- Coloured trim on the left side panel of a pool robot; it marks the model.
- Datum: floor, midway between the axles, on the robot's middle; x left, y aft, z up; mm.
- It lies in a bed 1.3 deep in a 3 mm ASA panel, whose outer face lies at x 194. The bed's upper edge curves through (−8, 167.5), (9, 162), (41, 140), (74, 115), then runs straight toward (87.5, 90) until the panel ends. Its lower edge runs through (−6, 121), (15, 115), (36, 96), (57, 65), (74, 30) to (118, 10.5). Forward of these, both edges run level to the front wheel.
- The panel ends at radius 81.2 round the axles, y ±157.5, z 89. It also ends at y ±117, z 10.5 and z 167.5.
- An island of 32.6 x 21.6 at (−45, 126.5) surrounds a sensor window.
- Holes of 3.2 through the bed: (−85, 152), (−5, 140), (55, 105), (77, 45). There is 9 mm of room behind.
- It must not lift when it scrapes along a wall. Sun and chlorine.
- Yearly need: 30,000.

A separate piece gives a sharp colour edge that paint would lose on the first pool wall. I mould it in blue ASA, the panel's own material, so both stand the sun and expand together.

It is 1.8 mm thick in a bed of 1.3 mm and so stands 0.5 mm proud. Along the bed's edges it has 0.14 to 0.21 mm of play, which lets it drop in without force. The ends are cut to the panel's own arcs at the wheels and square at y ±117, and a cut-out clears the sensor's island.

Adhesive could creep off under chlorine. Five 3 mm pegs pass through the panel instead, and their ends are melted into heads 5.4 mm across and 1.2 mm high. A head wider than the 3.2 mm hole can't pull through, and it needs no screw that would show on the face.

The fifth peg, at (100, 24), holds the tail tip. With only the other four, the tip reaches 50 mm past the last peg, and at 1.8 mm thick a single newton under it lifts it about 2 mm, out of its 1.3 mm bed. The fifth leaves 21 mm free and cuts the lift to about 0.3 mm. The bed has only four holes, so I ask the panel's designer for a fifth, 3.2 mm across, at (100, 24); it leaves 4 mm of panel toward the rear wheel. Without that hole the sweep can't drop into its bed.

The model, in build123d:

```python
"""Left sweep."""

import math
from build123d import *

def tan(degrees):
    return math.tan(math.radians(degrees))


DRAFT = 0.6
AXLE_Y, AXLE_Z = 157.5, 89
X = Vector(1, 0, 0)
WINDOW_W, WINDOW_H = 30, 15
PEG_D, STAKE_D, STAKE_H = 3, 5.4, 1.2
PANEL_X, PANEL_T, PANEL_H, PANEL_R = 194, 3, 157, 81.2
SWEEP_T, SWEEP_SINK = 1.8, 1.3
SWEEP_TOP = [(-8, 167.5), (9, 162), (41, 140), (74, 115)]
SWEEP_UNDER = [(-6, 121), (15, 115), (36, 96), (57, 65), (74, 30)]
SWEEP_TIP = (118, 10.5)
SWEEP_PEGS = [(-85, 152), (-5, 140), (55, 105), (77, 45), (100, 24)]  # the last holds the tail tip
SIDE_EYE = (-45, 128.5)


def pin(at, way, d, length, draft=DRAFT):
    """A round hole or peg, d across where it starts, that narrows on its way."""
    plane = Plane(at, z_dir=way)
    return Solid.make_cone(d / 2, d / 2 - length * tan(draft), length, plane) if draft else Solid.make_cylinder(d / 2, length, plane)


def heat_stakes(spots, way, through, staked):
    """Pegs through a wall, with their heads as set, or as moulded with the same volume."""
    if not staked:
        return [pin(p, way, PEG_D, through + STAKE_H * (STAKE_D / (PEG_D - 0.08)) ** 2) for p in spots]
    return [pin(p, way, PEG_D, through).fuse(pin(Vector(p) + way * through, way, STAKE_D, STAKE_H, 0)) for p in spots]


def panel_outline():
    with BuildSketch(Plane.YZ) as plate:
        with Locations((0, AXLE_Z)):
            Rectangle(2 * SWEEP_TIP[0] - 2, PANEL_H)
        with Locations((-AXLE_Y, AXLE_Z), (AXLE_Y, AXLE_Z)):
            Circle(PANEL_R, mode=Mode.SUBTRACT)
    return plate.sketch.face()


def sweep_outline(gap):
    """The sweep's seat in the side panel, or with a gap the sweep itself."""
    top, under = [(y - gap, z - gap) for y, z in SWEEP_TOP], [(y + gap, z + gap) for y, z in (*SWEEP_UNDER, SWEEP_TIP)]
    with BuildSketch(Plane.YZ) as sweep:
        with BuildLine():
            Spline(*top, tangents=[(1, 0), (4, -3)])
            Polyline(top[-1], (AXLE_Y - 70, 90), (AXLE_Y, 0), under[-1], under[-2])
            Spline(*under[:-1], tangents=[(1, 0), (2, -5)])
            Polyline(under[0], (-AXLE_Y, under[0][1]), (-AXLE_Y, top[0][1]), top[0])
        make_face()
        with Locations((SIDE_EYE[0], SIDE_EYE[1] - 2)):
            RectangleRounded(WINDOW_W + 2.6 + 2 * gap, WINDOW_H + 6.6 + 2 * gap, 3, mode=Mode.SUBTRACT)
    return sweep.sketch.face()


staked = True

seat = PANEL_X - SWEEP_SINK
with BuildPart() as sweep:
    extrude((sweep_outline(0.15) & panel_outline()).face().moved(Pos(seat, 0, 0)), SWEEP_T, dir=X)
    add(heat_stakes([(seat, y, z) for y, z in SWEEP_PEGS], -X, PANEL_T - SWEEP_SINK, staked))

result = sweep.part
```
